Fixed core of a geared drive wheel. Datum: front face, z toward the vehicle.

- Front: a bearing plate with three M6 screws (48 mm circle) and three 6 mm dowels (67 mm circle), at 100°, 220° and 340°. It brings 12 kN radially.
- z 0 to 22: three 36.25 mm planets on 12 mm pins, 28.125 mm from the axis at 40°, 160° and 280°; 25 mm sun.
- Bearings: 6803 at z 23 to 28; 61916 (80 mm bore) at z 22 to 38. A 95 mm lip seal follows, to z 44.5.
- Fixed ring gear, 68 × 14 mm, from z 36.5, with three 4 mm dowels on 60 mm; motor pilot, 82 mm, from z 53, with an O-ring of 1.5 mm cord, four M4 screws on 97 mm, every 90° from 22.5°, and a 3 mm dowel on the same circle at 29°.
- Vehicle plate at z 54.5: 112 mm hole, eight M8 on 130 mm.
- Wheel contact at z 4, radius 100 mm: 8,000 N radial, 2,500 N axial.
- Eight 12 mm press posts on a 133 mm circle must pass to the hub's flange, at z 32.5. They stand outside the hub's tail, which is 118 mm across and turns up to z 44.5.
- 500 a year.

One piece holds the seats for both gear stages, the rear bearing and the motor, so they share an axis. I turn it from 42CrMo4, mill the openings, harden the seal land and grind that land and the seats.

Three windows 39 mm wide clear the planets by 1.4 mm a side and leave three pillars for the plate's screws and dowels. An 8.5 mm wall behind them holds the small bearing with a 1 mm lip and a circlip groove.

The flange is 146 mm across and 9 mm thick. The moment on it is 8,000 × 0.0505 + 2,500 × 0.1 = 654 N m, which together with the side force puts 2.8 kN on the worst bolt. Eight scallops of radius 12 let the press posts through with 1.5 mm to spare. They stop at a 118 mm circle. The flange is most loaded at its root, at the 95 mm seal land, with about 70 MPa.

The ring gear's bore opens to 70 mm after 12 mm, so the ring finds its dowels before it meets the press fit.

The part in build123d (millimetres):

```python
"""Carrier."""

import math
from collections import namedtuple
from build123d import *

Holes = namedtuple("Holes", "name kind d at z depth blind seat", defaults=(False, None))


def polar(radius, angle):
    return radius * math.cos(math.radians(angle)), radius * math.sin(math.radians(angle))


def circle_of(diameter, count, start=0):
    return [polar(diameter / 2, start + 360 * k / count) for k in range(count)]


PRESS = 0.02
SLIP = 0.03
EDGE, LEAD, RAMP = 0.3, 0.5, 1  # chamfers: broken edge, lead-in, lead-in for a seal or a tooth's end
END_GAP = 0.2  # behind a pilot, so that the flange seats first
PITCH = {3: 0.5, 4: 0.7, 6: 1, 8: 1.25}  # ISO 261 coarse threads
DRILL_POINT, REAM_STOCK, REAM_RUNOUT, TAP_RUNOUT = 140, 0.2, 0.6, 1.6  # the last in pitches
GLAND_DEEP = 1.15
GLAND_WIDE = 2
THREAD_DEPTH = {"cap": 11, "pillar": 12.5, "tie": 8, "adapter": 8.5, "shield": 12, "board": 8}
CLIP_GROOVE = 1.3
MAIN_BEARING = (80, 110, 16)  # 61916, with C3 play because its outer ring is tight
SUN_BEARING = (17, 26, 5)  # 6803
MAIN_SEAL = (95, 112, 6)
SEAL_GAP = 0.5
NEEDLES_2 = (12, 15, 20)
WASHER_2 = (12.1, 18, 1)
SUN_CLIP_D = 27.2
PLANETS = 3
PLANET_TURN = 40
MODULE_2 = 1.25
SUN_2 = 18
PLANET_2 = 27
FACE_2 = 20
ORBIT_2 = MODULE_2 * (SUN_2 + PLANET_2)
PILLAR_TURN = PLANET_TURN + 180 / PLANETS
PINS_2 = circle_of(ORBIT_2, PLANETS, PLANET_TURN)
CAP_DOWEL = (4, 20)
ABUTMENT_D = 88
PILLAR_D, PILLAR_BORE, WINDOW_W = 79.5, 28, 39
PILLAR_L = FACE_2 + 2 * WASHER_2[2]
PILLAR_SCREWS = circle_of(48, PLANETS, PILLAR_TURN)
PILLAR_DOWELS, PILLAR_DOWEL = circle_of(67, PLANETS, PILLAR_TURN), (6, 16)  # they locate the plate and carry its bearing's load
PIN_2 = (NEEDLES_2[0], 36)
PIN_2_IN = 7
LIP_D, LIP_T, WALL_T, CHAMBER_D = 23.5, 1, 8.5, 46  # the wall between the stages
RING_1_D = 68
RING_1_Z = 36.5
RING_1_SEAT_L, RING_1_MOUTH = 12, 70  # the ring finds its dowels before it meets its press seat
RING_DOWELS, RING_DOWEL_IN = circle_of(60, PLANETS, PILLAR_TURN), 6
FLANGE_D, FLANGE_Z, FLANGE_T, MOUNT_CIRCLE, MOUNT_SPIGOT = 146, 45.5, 9, 130, (112, 2)  # the chassis face
MOUNT_BOLTS, SCALLOP_R, LUG_R = 8, 12, 2  # between each two bolts the flange lets an anvil's post through to the output ring
SCALLOP_ANGLES = [360 * (k + 0.5) / MOUNT_BOLTS for k in range(MOUNT_BOLTS)]
CARRIER_L = FLANGE_Z + FLANGE_T + MOUNT_SPIGOT[1]
RING_TAIL_D = 118  # 2 inside the chassis bolts, which may stand up to 12 out of their flange
SCALLOP_AT = RING_TAIL_D / 2 + SCALLOP_R  # the scallops end at the tail, so that the flange still covers the inner seal
ADAPTER_PILOT = 82
ADAPTER_WEB = 3.5
GROOVES = 8
RIB_CIRCLE, RIB_TURN = 97, 180 / GROOVES
TIE_SCREWS = circle_of(RIB_CIRCLE, 4, RIB_TURN)
CLOCK_HOLE = 3.1
CLOCK_DEEP = 3
FRONT_CLOCK, REAR_CLOCK = circle_of(RIB_CIRCLE, 2, RIB_TURN + 6.5)


def corners(outline):
    """An outline as (radius, z), with its chamfers cut."""
    plain, out = [Vector(c[0] / 2, c[1]) for c in outline], []
    for k, (corner, here) in enumerate(zip(outline, plain)):
        if len(corner) > 2 and corner[2]:
            out += [here + (plain[j % len(plain)] - here).normalized() * corner[2] for j in (k - 1, k + 1)]
        else:
            out.append(here)
    return [(p.X, p.Y) for p in out]


def half_section(outline):
    with BuildSketch(Plane.XZ) as sketch:
        Polygon(*corners(outline), align=None)
    return sketch.sketch


def pilot_drill(holes):
    """Diameter and full depth of the drill that opens these holes."""
    if holes.kind == "tap":
        return round(holes.d - PITCH[holes.d], 1), abs(holes.depth) + TAP_RUNOUT * PITCH[holes.d] * holes.blind
    if holes.kind in ("ream", "bore"):
        return round(holes.d - REAM_STOCK, 1), abs(holes.depth) + REAM_RUNOUT * holes.blind
    return holes.d, abs(holes.depth)


def mouth_d(holes):
    """The diameter at which a hole's chamfer or countersink meets the face."""
    if holes.seat:
        return holes.seat[0] + EDGE * bool(holes.seat[1])
    return holes.d + (EDGE if holes.kind == "tap" else 2 * EDGE)


def cut_holes(*patterns):
    """Cuts patterns of holes out of the part that is being built."""
    for holes in patterns:
        depth, mouth = abs(holes.depth), mouth_d(holes)
        if holes.seat and holes.seat[1]:
            wall = [(holes.seat[0], EDGE / 2), holes.seat, (holes.d, holes.seat[1])]
        else:
            wall = [(holes.d, (mouth - holes.d) / 2)]
        core, deep = pilot_drill(holes)
        point = core / 2 / math.tan(math.radians(DRILL_POINT / 2))
        floor = [(core, depth), (core, deep), (0, deep + point)] if holes.blind else [(0, depth)]
        outline = [(0, 0), (mouth, 0), *wall, (holes.d, depth), *floor]
        section = half_section([(d, holes.z + math.copysign(z, holes.depth)) for d, z in outline])
        with Locations(*holes.at):
            add(Solid.revolve(section.face(), 360, Axis.Z), mode=Mode.SUBTRACT)


MAIN_SEAT_D = MAIN_BEARING[0]  # h6: the load stands still on the inner rings
SEAT_END_Z = PILLAR_L + MAIN_BEARING[2]
LAND_Z = SEAT_END_Z + SEAL_GAP
SUN_CLIP_Z = PILLAR_L + LIP_T + SUN_BEARING[2]
RECESS_Z = CARRIER_L - ADAPTER_WEB - END_GAP
CARRIER = [(PILLAR_BORE, 0, LEAD), (PILLAR_D, 0, LEAD), (PILLAR_D, PILLAR_L), (MAIN_SEAT_D, PILLAR_L + RAMP),
           (MAIN_SEAT_D, SEAT_END_Z), (ABUTMENT_D, SEAT_END_Z), (ABUTMENT_D, LAND_Z), (MAIN_SEAL[0], LAND_Z, RAMP), (MAIN_SEAL[0], FLANGE_Z),
           (FLANGE_D, FLANGE_Z), (FLANGE_D, FLANGE_Z + FLANGE_T),
           (MOUNT_SPIGOT[0] - SLIP, FLANGE_Z + FLANGE_T), (MOUNT_SPIGOT[0] - SLIP, CARRIER_L, LEAD),
           (ADAPTER_PILOT + 2 * GLAND_WIDE, CARRIER_L), (ADAPTER_PILOT + 2 * GLAND_WIDE, CARRIER_L - GLAND_DEEP),
           (ADAPTER_PILOT, CARRIER_L - GLAND_DEEP, EDGE), (ADAPTER_PILOT, RECESS_Z),
           (RING_1_MOUTH, RECESS_Z, LEAD), (RING_1_MOUTH, RING_1_Z + RING_1_SEAT_L), (RING_1_D, RING_1_Z + RING_1_SEAT_L, LEAD),
           (RING_1_D, RING_1_Z), (CHAMBER_D, RING_1_Z, LEAD), (CHAMBER_D, PILLAR_L + WALL_T),
           (SUN_BEARING[1], PILLAR_L + WALL_T, EDGE), (SUN_BEARING[1], SUN_CLIP_Z + CLIP_GROOVE),
           (SUN_CLIP_D, SUN_CLIP_Z + CLIP_GROOVE), (SUN_CLIP_D, SUN_CLIP_Z), (SUN_BEARING[1], SUN_CLIP_Z),
           (SUN_BEARING[1], PILLAR_L + LIP_T), (LIP_D, PILLAR_L + LIP_T), (LIP_D, PILLAR_L), (PILLAR_BORE, PILLAR_L)]
CARRIER_FRONT_HOLES = [Holes("pillar screw threads", "tap", 6, PILLAR_SCREWS, 0, THREAD_DEPTH["pillar"], True),
                       Holes("pillar dowels", "ream", PILLAR_DOWEL[0] - PRESS, PILLAR_DOWELS, 0, PILLAR_DOWEL[1] / 2, True),
                       Holes("planet pins", "ream", PIN_2[0] - PRESS, PINS_2, PILLAR_L, PIN_2_IN, True)]
CARRIER_BACK_HOLES = [Holes("chassis threads", "tap", 8, circle_of(MOUNT_CIRCLE, MOUNT_BOLTS), FLANGE_Z + FLANGE_T, -FLANGE_T),
                      Holes("tie screw threads", "tap", 4, TIE_SCREWS, CARRIER_L, -THREAD_DEPTH["tie"], True),
                      Holes("ring dowels", "ream", CAP_DOWEL[0] - PRESS, RING_DOWELS, RING_1_Z, -RING_DOWEL_IN, True),
                      Holes("motor dowel", "drill", CLOCK_HOLE, [FRONT_CLOCK], CARRIER_L, -CLOCK_DEEP, True)]


def window_sketch():
    """The room for a second planet, open toward +x."""
    with BuildSketch() as sketch:
        with Locations((ORBIT_2 / 2 + WINDOW_W / 2, 0)):
            SlotCenterToCenter(WINDOW_W, WINDOW_W)
    return sketch.sketch


with BuildPart() as carrier:
    revolve(half_section(CARRIER), Axis.Z)
    with BuildSketch():
        with PolarLocations(0, PLANETS, PLANET_TURN):
            add(window_sketch())
    extrude(amount=PILLAR_L, mode=Mode.SUBTRACT)
    with BuildSketch(Plane.XY.offset(FLANGE_Z)):
        with PolarLocations(SCALLOP_AT, MOUNT_BOLTS, SCALLOP_ANGLES[0]):
            Circle(SCALLOP_R)
    extrude(amount=FLANGE_T, mode=Mode.SUBTRACT)
    fillet(carrier.edges(Select.LAST).filter_by(Axis.Z), LUG_R)
    for z in (FLANGE_Z, FLANGE_Z + FLANGE_T):
        chamfer(carrier.faces().filter_by(Plane.XY).filter_by_position(Axis.Z, z - EDGE, z + EDGE)[0].outer_wire().edges(), LEAD)
    cut_holes(*CARRIER_FRONT_HOLES, *CARRIER_BACK_HOLES)

result = carrier.part
```
